What it does: it forms the metal centre of a moulded plastic wheel hub and takes the drive from the shaft.

Measured from the shaft's collar toward the outside of the wheel:
- Collar face: 19 mm outside diameter.
- Shaft: 12.97 mm diameter, ending at 47 mm, with a key 5 mm wide that stands 2 mm out.
- Plastic hub: grips the sleeve from 18.5 to 62 mm, its boss 28 mm across.
- Washer: 17 mm across, seated at 62 mm, under an M6 screw that pulls with 6 kN. On two of a robot's eight wheels a 3 mm aluminium disc with a 6.6 mm hole lies between sleeve and washer.

Torque reaches 20 N m in either direction. Rain and grit get in. Eight go into each robot, 8,000 a year.

Plastic would creep under a 6 kN screw, so the clamping force runs through metal from washer to collar. The sleeve is 62 mm long, 15 mm more than the shaft's seat, so the washer never bottoms on the shaft.

It is turned from 6061-T6 bar, with a reamed 13 mm bore and a broached keyway. Lead-ins are kept to 0.3 mm because both end faces bear on narrow rings. At the collar about 128 mm2 remain, which gives 47 MPa; under the 17 mm washer about 73 mm2 remain, which gives 82 MPa. 6061-T6 yields at about 275 MPa, so both hold.

The outside is 22 mm, which leaves 2.2 mm of wall over the middle of the keyway, 1.85 mm at its corners, and 3 mm of plastic in the boss. It is knurled to grip the hub. 20 N m puts only 0.6 MPa of shear into the plastic.

The model, in build123d:

```python
"""Hub sleeve. Knurled and moulded into the hub, so that the key and the wheel screw bear on metal"""

from build123d import *

EDGE_BREAK, SMALL_BREAK = 0.5, 0.3  # lead-in on bores and shaft ends, and where a narrow shoulder bears
KEY_W = 5
KEY_OUT = 2.3
WHEEL_SEAT_D = 13
SLEEVE_D, SLEEVE_L = 22, 62  # the metal sleeve in the hub
ON_FLOOR = (Align.CENTER, Align.CENTER, Align.MIN)
HANGING = (Align.CENTER, Align.CENTER, Align.MAX)


def lead_in(d, size=EDGE_BREAK):
    Cone(d / 2 - size, d / 2 + size, 2 * size, align=HANGING, mode=Mode.SUBTRACT)


def keyed_bore(d, key, out):
    with BuildSketch() as bore:
        Circle(d / 2)
        Rectangle(d / 2 + out, key, align=(Align.MIN, Align.CENTER))
    return bore.sketch


with BuildPart() as sleeve:
    Cylinder(SLEEVE_D / 2, SLEEVE_L, align=ON_FLOOR)
    extrude(keyed_bore(WHEEL_SEAT_D, KEY_W, KEY_OUT), SLEEVE_L, mode=Mode.SUBTRACT)
    with Locations((0, 0, SLEEVE_L), Rot(180, 0, 0)):
        lead_in(WHEEL_SEAT_D, SMALL_BREAK)

result = sleeve.part
```
